Under the turning pot of an induction cooker lies a curved mica shield that keeps spills off the coil. Near each of its ends it needs a seat all along its curve.

- Datum: the shield's axis. The shield's outer face has a radius of 183 mm and reaches 106° up each side from its lowest point.
- A sponge strip, 12 mm wide and 3 mm thick, lies between shield and seat and must be squeezed to 2 mm.
- A flat steel wall, square to the axis, stands along one edge of the seat.
- The cradle's top deck reaches in over the seat's ends. Its underside is 48.8 mm above the axis.
- Load: half of the shield and of a spilled 3.5 kg batch, 21 N.
- Hot fat and wash water up to the seal.
- Two to a machine, 2,400 a year.

Sealing decides the shape. The strip must be squeezed evenly, so the seat is a plain arc whose inside radius is the shield's 183 mm plus the 2 mm of squeezed sponge: 185 mm.

It is a strip of 1.2 mm stainless steel 304, laser-cut and rolled over its whole length, about 680 mm. It is 12 mm wide, exactly as wide as the sponge. One edge is welded to the flat wall, which keeps the arc true; 21 N spread along it is no load for this section.

The arc runs 105° up each side. Its ends then stand 186.2 × sin 15° = 48.2 mm above the axis, 0.6 mm under the deck. One degree more and they would touch it. So the seal is carried up almost to the shield's edges.

CAD program (CadQuery, mm):

```python
"""Shield ledge."""

import math

import cadquery as cq

SKIN = 1.2
SQUEEZED = 2
SHIELD_R = 183
LEDGE_W = 12
LEDGE_ARC = 105
LEDGE_R = SHIELD_R + SQUEEZED


def saddle(inside, outside, arc, length):
    """Makes a piece of tube about the y axis, arc degrees to each side of its bottom."""
    x = math.sin(math.radians(arc))
    z = -math.cos(math.radians(arc))
    return (
        cq.Workplane("XZ")
        .moveTo(-outside * x, outside * z)
        .threePointArc((0, -outside), (outside * x, outside * z))
        .lineTo(inside * x, inside * z)
        .threePointArc((0, -inside), (-inside * x, inside * z))
        .close()
        .extrude(length / 2, both=True)
    )


result = saddle(LEDGE_R, LEDGE_R + SKIN, LEDGE_ARC, LEDGE_W)
```
